The lift pinion's shaft runs in two 6205 bearings in an aluminium housing. We need the cover that keeps the front bearing's outer ring, 52 mm across, in its bore, which is flush with the housing's face.

Take the shaft's axis on that face as the datum. The shaft is 31 mm thick where it passes the cover. The pinion, 64 mm over its teeth, begins 7 mm in front of the face. The rack's teeth begin 28 mm to one side of the axis, and the rack's near side is 6 mm in front of the face. The housing reaches at least 54 mm to either side and 63 mm up and down. The teeth are straight, so the thrust is slight. Grease and board dust are about. Twelve a year.

Only 6 mm are free in front of the housing, so the cover is flat sheet, 3.04 mm thick, which leaves 3 mm to the rack and 4 to the pinion. A 46 mm hole lets it overlap the bearing's outer ring by 3 mm all round and stay 7.5 mm off the shaft.

The screw heads are thicker than the gap, so their place matters. Four M5 holes lie 15 mm to the side and 36 up or down, 39 mm from the axis. Heads 8.5 across then pass outside the pinion's teeth with 2.7 mm to spare, and stay almost 9 mm short of the rack's. That gives a plate of 64 x 88 with 10 mm corners.

With so little thrust S235 is ample. It is laser-cut and zinc plated.

The part in CadQuery (millimetres):

```python
"""Pinion cap."""

import cadquery as cq


def pair(half, middle=0):
    return [middle - half, middle + half]


def grid(xs, ys):
    return [(x, y) for x in xs for y in ys]


T3 = 3.04
CLEAR = {4: 4.5, 5: 5.5, 6: 6.6, 8: 9, 10: 11, 12: 13.5, 16: 18}
HOUSING_LIP = 46
PINION_CAP_SCREWS = grid(pair(15), pair(36))

plate = cq.Workplane("XY").rect(64, 88).extrude(T3).edges("|Z").fillet(10)

result = (
    plate.cut(cq.Workplane("XY").circle(HOUSING_LIP / 2).extrude(T3))
    .cut(cq.Workplane("XY").pushPoints(PINION_CAP_SCREWS).circle(CLEAR[5] / 2).extrude(T3))
)
```
